This part closes the motor of a robot's wrist drive. It carries the rear rotor bearing and the driver board, and draws off the board's heat. 16,000 a year.

z runs rearward from a shoulder in the housing; diameters in mm.

- Housing bore: 41, z = 0 to 3.5.
- Bearing: 12 outside, z = -6.5 to -3, free to slide. A wave washer, strip 0.2, presses it forward and may travel only 0.2 before it is flat.
- The spinning magnet ring, bore 18, ends at z = -3. Windings end at z = -0.5, outside 26.
- Sensor disc: 28.5, spins at z = 1.3 to 2.1 on a 15 sleeve.
- Board: underside at z = 3.5, on a 0.25 insulator. Three M2 screws at 60°, 180° and 300° on a 33 circle hold it.
- Three motor leads pass at 90°, 150° and 240° on a 31 circle, and a 2 mm post at 255° on the 33 circle.

Bearing seat and rim must run true to each other, so the part is turned from 6061-T6 bar, which also conducts the board's heat into the housing.

The rim is 41.08 mm and presses into the 41 mm bore with no screws. It ends at z = 3.25, so board and insulator lie flat on it. It is broad, from 29.3 mm outward, for heat flow and for three M2 threads.

Inside the rim a recess leaves a 1 mm web. The sensor disc spins 0.3 mm above the web and 0.4 mm inside the rim.

The bearing sits in a hub that reaches forward into the magnet ring. At 15.5 mm outside it clears the ring's 18 mm bore by 1.25 mm. The seat's floor lies 0.4 mm behind the bearing: 0.2 for the washer's strip and 0.2 for its travel. A hard push on the rotor then stops there.

The leads pass through 3.4 mm holes, and the post through one of 2.1 mm, which sets the shield's angle.

The part in build123d (millimetres):

```python
"""Small end shield. Z runs rearward; the housing's shoulder, the brief's z = 0, lies at z = 35.5 here."""

import math
from collections import namedtuple
from dataclasses import dataclass, replace
from build123d import *

Z = Vector(0, 0, 1)
ORIGIN = Vector(0, 0, 0)
LEAD_IN = 0.3
CABLE_BEND = 3.3  # least radius, in diameters
Thread = namedtuple("Thread", "pitch clear head high key")
THREADS = {2: Thread(0.4, 2.4, 3.8, 2, 1.5), 2.5: Thread(0.45, 2.9, 4.5, 2.5, 2), 3: Thread(0.5, 3.4, 5.5, 3, 2.5), 4: Thread(0.7, 4.5, 7, 4, 3),
           5: Thread(0.8, 5.5, 8.5, 5, 4), 6: Thread(1, 6.6, 10, 6, 5), 8: Thread(1.25, 9, 13, 8, 6), 2.9: Thread(1.3, 3.4, 5.5, 2.4, 2)}
Screws = namedtuple("Screws", "d length spots way grip")
Bore = namedtuple("Bore", "kind at way d depth along turn", defaults=[ORIGIN, 0])


def polar(radius, angle):
    return radius * math.cos(math.radians(angle)), radius * math.sin(math.radians(angle))


def oblong(u0, u1, v0, v1, radius=0):
    return [(u0, v0, radius), (u1, v0, radius), (u1, v1, radius), (u0, v1, radius)]


ROLLER_Z = 5
GEAR_PLATE = 1.5
END_WINDING = 2.5
SHIELD_RIM = 3.5
BOARD = 1.6
CAP_HEIGHT, CAP_WALL = 7, 1.2
CAP_SCREW_ANGLES = (60, 180, 300)
PHASE_ANGLES = (90, 150, 240)
PHASE_WAY = 3.4
WAVE_TRAVEL = 0.2  # the washer that preloads the rotor's bearings is flat, and stops the rotor, before the pole disc nears its sensor
POST = 2
POST_ANGLE = 255
INSULATOR = 0.25
PIN_PLAY = 0.1
Clock = namedtuple("Clock", "angle z dimple", defaults=[False])
WRIST_PIN = Clock(45, 7)


@dataclass(frozen=True)
class Module:
    """One size of joint module."""
    name: str
    od: float
    nose: float  # diameter over the gears
    roller: tuple  # crossed roller bearing: bore, outside, width
    gears: float  # length of the two planetary stages
    sun: float
    stator: tuple  # outside, bore, stack
    rotor_bore: float
    ball: tuple  # rotor bearing: bore, outside, width
    tube: tuple  # cable tube: bore, outside
    bolts: tuple  # output screws: count, thread, length, circle
    dowels: tuple  # diameter, length, angle from +X to each side
    tube_bush: float  # outside
    encoder: float  # the rotor's nonius pole disc
    magnet: float  # the output's two-pole ring
    pin: tuple  # the seat's pin: diameter, length, how far it enters the housing
    clocks: tuple
    press: float  # interference of ring gear and end shield
    cable: float
    wave: tuple  # wave washer: strip, free height, newtons as fitted
    hub: tuple = ()  # length of a clamping hub, its bore, and the two ribs that grip it
    stops: tuple = ()
    heavy: tuple = ()  # a larger crossed roller bearing, in a wider and longer nose

    plain = property(lambda m: replace(m, heavy=()))
    bearing = property(lambda m: m.heavy or m.roller)
    longer = property(lambda m: m.bearing[2] - m.roller[2])
    flange = property(lambda m: m.roller[0] + 4)
    thread = property(lambda m: m.bearing[1] + (1 if m.heavy else 2))
    retainer_bore = property(lambda m: m.thread - 6)
    roller_track = property(lambda m: (m.bearing[0] + m.bearing[1]) / 2)
    ball_track = property(lambda m: (2 * m.ball[0] + m.ball[1]) / 3)
    ball_shoulder = property(lambda m: m.ball[1] - min(3, 0.15 * m.ball[1]))
    gear_od = property(lambda m: m.roller[1] - 3)
    coil_circle = property(lambda m: (m.stator[0] + m.stator[1]) / 2 - 1.5)
    shank = property(lambda m: m.ball[0] - 2)
    shield = property(lambda m: m.stator[0] + 1)
    well = property(lambda m: m.ball[1] + 4)
    recess = property(lambda m: max(m.od - 15, m.encoder + 0.8))
    rim_circle = property(lambda m: m.od - 10)
    board = property(lambda m: m.od - 4)
    board_hole = property(lambda m: m.tube[1] + 2)
    carrier_z = property(lambda m: ROLLER_Z + 3 + m.longer)
    gear_z = property(lambda m: ROLLER_Z + m.bearing[2])
    plate_z = property(lambda m: m.gear_z + m.gears)
    step_z = property(lambda m: m.plate_z - 0.5)
    front_ball_z = property(lambda m: m.plate_z + GEAR_PLATE)
    stack_z = property(lambda m: m.front_ball_z + 0.5 + END_WINDING)
    shield_z = property(lambda m: m.stack_z + m.stator[2] + END_WINDING + 0.5)
    rear_ball_z = property(lambda m: m.shield_z - 3 - m.ball[2])
    drum = property(lambda m: min(m.rear_ball_z - m.front_ball_z - m.ball[2] - 2, 6))
    drum_end = property(lambda m: (m.front_ball_z + m.ball[2] + m.rear_ball_z + m.drum) / 2)
    shaft_end = property(lambda m: m.shield_z - 0.5)
    board_z = property(lambda m: m.shield_z + SHIELD_RIM)
    tube_end = property(lambda m: m.board_z - 0.4)
    length = property(lambda m: m.board_z + CAP_HEIGHT)
    lead_z = property(lambda m: m.length - CAP_WALL - m.cable / 2 - 0.1)
    bend = property(lambda m: CABLE_BEND * m.cable)


SMALL = Module("Small", 43, 43, (20, 31, 5), 8, 7, (40, 25, 10), 18, (8, 12, 3.5), (3.4, 4), (4, 2.5, 16, 14), (2.5, 14, 90), 5.5, 28.5, 8, (3, 4, 1.2),
               (WRIST_PIN,), 0.08, 1.8, (0.2, 0.6, 7))


def spot(axis, along, u, v):
    """A point from its place along an axis and the two other coordinates, in the order x, y, z."""
    return Vector({"x": (along, u, v), "y": (u, along, v), "z": (u, v, along)}[axis])


def rod(at, way, d, length, taper=0):
    """A cylinder from a point along a direction; with taper, a cone that widens by that angle."""
    plane = Plane(at, z_dir=way)
    if taper:
        return Solid.make_cone(d / 2, d / 2 + length * math.tan(math.radians(taper)), length, plane)
    return Solid.make_cylinder(d / 2, length, plane)


def disc(axis, start, end, d, u=0, v=0):
    return rod(spot(axis, min(start, end), u, v), spot(axis, 1, 0, 0), d, abs(end - start))


def outline(axis, along, corners):
    """A closed wire through corners (u, v) or (u, v, radius)."""
    points, edges, ends = [spot(axis, along, *c[:2]) for c in corners], [], []
    for k, (corner, p) in enumerate(zip(corners, points)):
        if len(corner) < 3 or not corner[2]:
            ends.append((p, None, p))
            continue
        back, on = (points[k - 1] - p).normalized(), (points[(k + 1) % len(points)] - p).normalized()
        half = math.radians(back.get_angle(on)) / 2
        leg = corner[2] / math.tan(half)
        ends.append((p + back * leg, p + (back + on).normalized() * corner[2] * (1 / math.sin(half) - 1), p + on * leg))
    for (first, middle, last), following in zip(ends, ends[1:] + ends[:1]):
        if middle is not None:
            edges.append(Edge.make_three_point_arc(first, middle, last))
        if (following[0] - last).length > 1e-6:
            edges.append(Edge.make_line(last, following[0]))
    return Wire(edges)


def prism(axis, start, end, corners):
    return Solid.extrude(Face(outline(axis, start, corners)), spot(axis, end - start, 0, 0))


def slab(axis, start, end, *sides):
    return prism(axis, start, end, oblong(*sides))


def turned(profile):
    """A body of revolution about Z from (diameter, z) points."""
    with BuildPart() as part:
        with BuildSketch(Plane.XZ):
            add(Face(outline("z", 0, [(d / 2, z) for d, z in profile])))
        revolve(axis=Axis.Z)
    return part.part


def cut(*tools):
    add(list(tools), mode=Mode.SUBTRACT, clean=False)


def tapped_holes(*sets):
    return [Bore("tap", p + s.way * s.grip, s.way, s.d, s.length - s.grip + 2 * THREADS[s.d].pitch) for s in sets for p in s.spots]


def drilled_depth(hole):
    return hole.depth + 2 * THREADS[hole.d].pitch if hole.kind == "tap" else hole.depth


def hole_tool(hole):
    if hole.kind == "saddle":
        return rod(hole.at - hole.along / 2, hole.along, hole.d, hole.along.length)
    if hole.kind == "gap":
        return Plane(hole.at, x_dir=hole.along, z_dir=hole.way) * slab("z", 0, hole.depth, -hole.along.length / 2, hole.along.length / 2, -hole.d / 2, hole.d / 2)
    if hole.kind == "arc":
        with BuildPart(mode=Mode.PRIVATE) as groove:
            with BuildSketch(Plane(hole.at, x_dir=hole.along, z_dir=hole.way)):
                SlotArc(Edge.make_circle(hole.along.length, start_angle=0, end_angle=hole.turn), hole.d)
            extrude(amount=hole.depth)
        return groove.part
    if hole.kind == "blind":
        return Plane(hole.at, z_dir=hole.way).location * turned([(0, 0), (hole.d, 0), (hole.d, hole.depth), (0, hole.depth + 0.3 * hole.d)])
    if hole.kind == "socket":
        drill, deep = round(hole.d - 0.3, 1), hole.depth + 1.2
        return Plane(hole.at, z_dir=hole.way).location * turned([(0, 0), (hole.d, 0), (hole.d, hole.depth), (drill, hole.depth), (drill, deep), (0, deep + 0.18 * drill)])
    if hole.kind == "chamfer":
        return rod(hole.at + hole.way * (hole.depth + 0.2), -hole.way, hole.d - 0.4, hole.depth + 0.2, 45)
    if hole.kind == "square":
        return Pos(hole.at) * disc("z", 0, hole.way.Z * hole.depth, 1.5 * hole.d).cut(slab("z", -hole.depth, hole.depth, *(-hole.d / 2, hole.d / 2) * 2))
    if hole.kind != "tap":
        return rod(hole.at, hole.way, hole.d, hole.depth)
    core, deep = hole.d - THREADS[hole.d].pitch, drilled_depth(hole)
    return Plane(hole.at, z_dir=hole.way).location * turned([(0, 0), (hole.d, 0), (hole.d, hole.depth), (core, hole.depth), (core, deep), (0, deep + 0.18 * core)])


def machined(blank, holes):
    with BuildPart() as part:
        add(blank, clean=False)
        cut(*(hole_tool(h) for h in holes))
    return part.part


def cap_screws(m):
    return Screws(2, 6, [Vector(*polar(m.rim_circle / 2, a), m.board_z + BOARD + CAP_WALL) for a in CAP_SCREW_ANGLES], -Z, INSULATOR + BOARD + CAP_WALL)


def stator_post(m):
    return Vector(*polar(m.rim_circle / 2, POST_ANGLE))


def phase_leads(m):
    """The stator's three leads pass the end shield and are soldered into the driver board."""
    return [Vector(*polar(m.coil_circle / 2, a)) for a in PHASE_ANGLES]


def shield_profile(m):
    c, rim, hub, seat = LEAD_IN, m.shield + m.press, m.ball[1] + 3.5, m.ball[1]
    floor, z, top = m.rear_ball_z + m.ball[2] + m.wave[0] + WAVE_TRAVEL, m.shield_z, m.board_z - INSULATOR
    return ([(hub, m.rear_ball_z), (hub, z - 2), (m.well + 2.4, z - 2), (m.well + 2.4, z), (rim - c, z), (rim, z + 2 * c), (rim, top)],
            [(seat + 2 * c, m.rear_ball_z), (seat, m.rear_ball_z + c), (seat, floor), (m.ball_shoulder, floor), (m.ball_shoulder, z - 0.8), (m.well, z - 0.8), (m.well, z + 1),
             (m.recess, z + 1), (m.recess, top)])


def shield_holes(m):
    ways = [*((p, PHASE_WAY) for p in phase_leads(m)), (stator_post(m), POST + PIN_PLAY)]
    return [h._replace(depth=SHIELD_RIM + 1) for h in tapped_holes(cap_screws(m))] + [Bore("pocket", p + Z * (m.board_z - INSULATOR), -Z, d, SHIELD_RIM) for p, d in ways]


def from_profile(profile):
    outside, inside = profile
    return turned([*outside, *reversed(inside)])


m = SMALL

result = machined(from_profile(shield_profile(m)), shield_holes(m))
```
